Carries the undriven end of a winch drum and the sensor that counts its turns. Distances run outward along the axis from the drum's middle.

- Pedestal: plate from 185 to 205 mm, 160 mm bore, six M12 threads on a 180 mm circle in its outer face.
- Bearing, 75 × 115 × 20 mm, at 190 to 210 mm. The drum is located at its other end, so the outer ring must be free to move 2 mm outward.
- Shaft seal, 120 × 140 × 13 mm, directly inboard of the bearing.
- The shaft's end, 85 mm across, carries a magnet that reaches 231.5 mm.
- Sensor: 30 mm nose, 14 mm long, to stop 2.5 mm from the magnet; two M6 screws 76 mm apart.
- A cover with a 148 mm bore goes over it, on three M6 screws on the 180 mm circle.
- Up to 19 kN radial load, with the winch stalled; spray; 36 a year.

Everything here shares one axis, so it is a turned piece in S355, with the screw holes drilled afterwards.

A 159.94 mm spigot enters the pedestal, and a 212 mm flange, 15 mm thick, bolts to its outer face. Three quarters of the bearing's width lies within the pedestal's thickness, so most of the 19 kN passes straight out through 22 mm of wall. Pressure on the seat is 19,000 / (115 × 20) = 8.3 MPa.

The seat is 115.03 mm, a sliding fit, and runs to a shoulder at 212 mm. That gives the ring its 2 mm. The seal's seat is 139.97 mm, for a press fit, and opens inboard so the seal goes in from that side.

Beyond the bearing a 105 mm bore clears the shaft's end. The sensor's face is at 231.5 + 2.5 + 14 = 248 mm, on a 130 mm boss that fits inside the cover.

The model, in OpenSCAD:

```openscad
// Idle housing.

$fn = 192;

CLEAR_12 = 13.5;
SEAT_GRIP = 0.03;
SLIDE_FIT = 0.03;  // play where a ring slides: G7 in a bore, g6 on a shaft
PEDESTAL_T = 20;
PEDESTAL_IN = 185;
PEDESTAL_BORE = 160;
PEDESTAL_OUT = PEDESTAL_IN + PEDESTAL_T;
COVER_D = 212;
COVER_T = 15;
COVER_PCD = 180;
COVER_OUT = PEDESTAL_OUT + COVER_T;
RING_FLOAT = 2;
IDLE_BEARING = [75, 115, 20];  // 6015-2RS; it passes through the seal
IDLE_SEAL = [120, 140, 13];
IDLE_Z = -210;
IDLE_MOUTH = 177;
IDLE_FLOOR = 238;
IDLE_END = 248;
IDLE_BOSS = 130;
ENCODER_PILOT = 30;
ENCODER_SCREWS = 76;

seat = IDLE_BEARING[1] + SLIDE_FIT;
shoulder = IDLE_BEARING[1] - 10;
pilot = PEDESTAL_BORE - 0.06;
mouth = IDLE_SEAL[1] - SEAT_GRIP;
step = IDLE_MOUTH + IDLE_SEAL[2];
stop = RING_FLOAT - IDLE_Z;
encoder_bore = ENCODER_PILOT + 0.1;
screw_d = 6;
chamfer = 1;
eps = 0.1;

// The half section of a round piece, from [diameter, z] points.
module section(points) {
    polygon([for (p = points) [p[0] / 2, p[1]]]);
}

module circle_of(pcd, count, start = 0) {
    for (k = [0 : count - 1])
        rotate([0, 0, start + 360 * k / count])
            translate([pcd / 2, 0, 0])
                children();
}

module hole(d) {
    translate([0, 0, IDLE_MOUTH - eps])
        cylinder(d = d, h = IDLE_END - IDLE_MOUTH + 2 * eps);
}

difference() {
    rotate_extrude()
        section([
            [mouth + 2 * chamfer, IDLE_MOUTH],
            [pilot - 2 * chamfer, IDLE_MOUTH],
            [pilot, IDLE_MOUTH + chamfer],
            [pilot, PEDESTAL_OUT],
            [COVER_D, PEDESTAL_OUT],
            [COVER_D, COVER_OUT],
            [IDLE_BOSS, COVER_OUT],
            [IDLE_BOSS, IDLE_END - chamfer],
            [IDLE_BOSS - 2 * chamfer, IDLE_END],
            [encoder_bore + 2 * chamfer, IDLE_END],
            [encoder_bore, IDLE_END - chamfer],
            [encoder_bore, IDLE_FLOOR],
            [shoulder, IDLE_FLOOR],
            [shoulder, stop],
            [seat, stop],
            [seat, step + chamfer],
            [seat + 2 * chamfer, step],
            [mouth, step],
            [mouth, IDLE_MOUTH + chamfer]
        ]);

    // Cover screws
    circle_of(COVER_PCD, 6) hole(CLEAR_12);

    // Encoder and cap screws
    circle_of(ENCODER_SCREWS, 2) hole(screw_d);
    circle_of(COVER_PCD, 3, 90) hole(screw_d);
}
```
